Dirt and salt in the open end of a brake's bleed screw would block it or get into the fluid, so the end needs a cover that a mechanic can pull off and refit by hand. Heights are from the lower edge of the screw's groove.
- Groove: 5.6 mm in diameter, 3 mm wide.
- Nipple above it: 7 mm in diameter, ending at 8.5 mm; its last 1.5 mm tapers to 5.2 mm.
- A hexagon, 10 mm across flats, ends 1.5 mm below the groove and must stay free for a spanner.
- Wet fingers, traces of DOT 4, -40 to 120 °C.
- Yearly need: 200,000.

A cap that snaps on has to stretch over the 7 mm nipple and close again below it. Moulded EPDM does that, and it tolerates brake fluid and cold.

The bead inside the mouth has a 5.5 mm bore and is 2.9 mm long, so it fills the groove lightly. The nipple's 5.2 mm tip enters it easily; the bead then opens by about 27% and drops into place. Above it the cavity is 7.1 mm wide, so only the bead grips, and the roof clears the tip by 0.1 mm.

Three ribs, 12.6 mm across, give wet fingers a hold. The cap starts at the groove's lower edge, which leaves the hexagon free. Without side openings the cap strips off a plain core.

The model, in CadQuery:

```python
"""Bleed cap."""

import cadquery as cq

BLEED_CAP_INSIDE = [(0, 8.6), (2.7, 8.6), (3.55, 7.1), (3.55, 2.9), (2.75, 2.9), (2.75, 0)]

ribs = [p for z in (0, 2.8, 5.6) for p in ((5.4, z), (6.3, z + 0.3), (6.3, z + 1.7), (5.4, z + 2))]

# (radius, height) corners
profile = ribs + [(5.2, 10.5), (0, 10.5), *BLEED_CAP_INSIDE]

outline = (
    cq.Sketch()
    .polygon(profile + profile[:1])
    .vertices(">X")
    .fillet(0.5)
    .reset()
    .vertices(cq.selectors.NearestToPointSelector((5.2, 10.5, 0)))
    .fillet(2)
    .reset()
)

result = cq.Workplane("XZ").placeSketch(outline).revolve(360, (0, 0, 0), (0, 1, 0))
```
